The robot looks for the edge of the panel with sensors that point straight down. At the rear, each sensor's housing has to hang beside the body. Design what holds it.

Datum: the body's outer wall, on the sensor's centre line, level with the top of the housing.
- The housing is 32 x 32 mm and 52 mm high. Its centre is 24 mm out from the wall. Its top has four M3 threads in a 24 mm square, an open 17 mm bore in the middle, and a notch at one side for the lead.
- The wall has two M4 threads on the centre line, 12 and 25 mm below the datum.

Housing and sensor weigh about 0.1 kg. Crews knock against this corner, and it is rained on and sprayed. Yearly need: 600.

The load is tiny but the knocks are not, so I use 2 mm S355 sheet, laser-cut, bent once, tumbled and powder-coated against rust.

It is an angle 34 mm wide, 1 mm more than the housing on each side. The shelf reaches 41 mm from the wall and covers the whole housing. It has only the four 3.4 mm screw holes, so it also roofs the open bore; the lead leaves by the notch underneath.

The other leg runs 33 mm down the wall, with 4.5 mm holes at 12 and 25 mm. The housing starts 8 mm from the wall, so 6 mm is left in front of this leg. An M4 button head needs 2.2 mm of it. The bracket is screwed to the wall first and the housing hung on it afterwards.

The model, in build123d:

```python
"""Rear sensor bracket."""

from functools import cache
from build123d import *

SIDES = (1, -1)
CLEAR = {3: 3.4, 4: 4.5, 5: 5.5, 6: 6.6, 8: 9.0}
TUB_HALF = 220
SENSOR_SCREWS = 12
SENSOR_TOP = 140
SENSOR_SHEET, SENSOR_BRACKET = 2, 34
REAR_SENSOR = (244, 644)
REAR_BRACKET_Z = (115, 128)


def square(reach):
    """The corners of a square, reach from its middle each way."""
    return [(a * reach, b * reach) for a in SIDES for b in SIDES]


def folded(thickness, *middle):
    """The section of a folded sheet along its middle line."""
    with BuildSketch() as section:
        with BuildLine():
            FilletPolyline(*middle, radius=1.5 * thickness)
        trace(line_width=thickness)
    return section.sketch


def pierce(plane, holes, depth):
    """Round holes (u, v, diameter) through a wall that lies behind the plane."""
    with BuildSketch(plane) as pattern:
        for u, v, d in holes:
            with Locations((u, v)):
                Circle(d / 2)
    extrude(pattern.sketch, amount=-depth, mode=Mode.SUBTRACT)


def sensor_holes(x, y):
    return [(x + a, y + b, CLEAR[3]) for a, b in square(SENSOR_SCREWS)]


@cache
def make_rear_sensor_bracket():
    """The origin lies on the tub's wall, level with the housing's top."""
    half, reach = SENSOR_SHEET / 2, REAR_SENSOR[0] - TUB_HALF
    with BuildPart() as bracket:
        extrude(Plane.XZ * folded(SENSOR_SHEET, (half, REAR_BRACKET_Z[0] - SENSOR_TOP - 8), (half, half), (reach + SENSOR_BRACKET / 2, half)), amount=SENSOR_BRACKET / 2, both=True)
        pierce(Plane.XY.offset(SENSOR_SHEET), sensor_holes(reach, 0), SENSOR_SHEET)
        pierce(Plane.YZ.offset(SENSOR_SHEET), [(0, z - SENSOR_TOP, CLEAR[4]) for z in REAR_BRACKET_Z], SENSOR_SHEET)
    return bracket.part


result = make_rear_sensor_bracket()
```
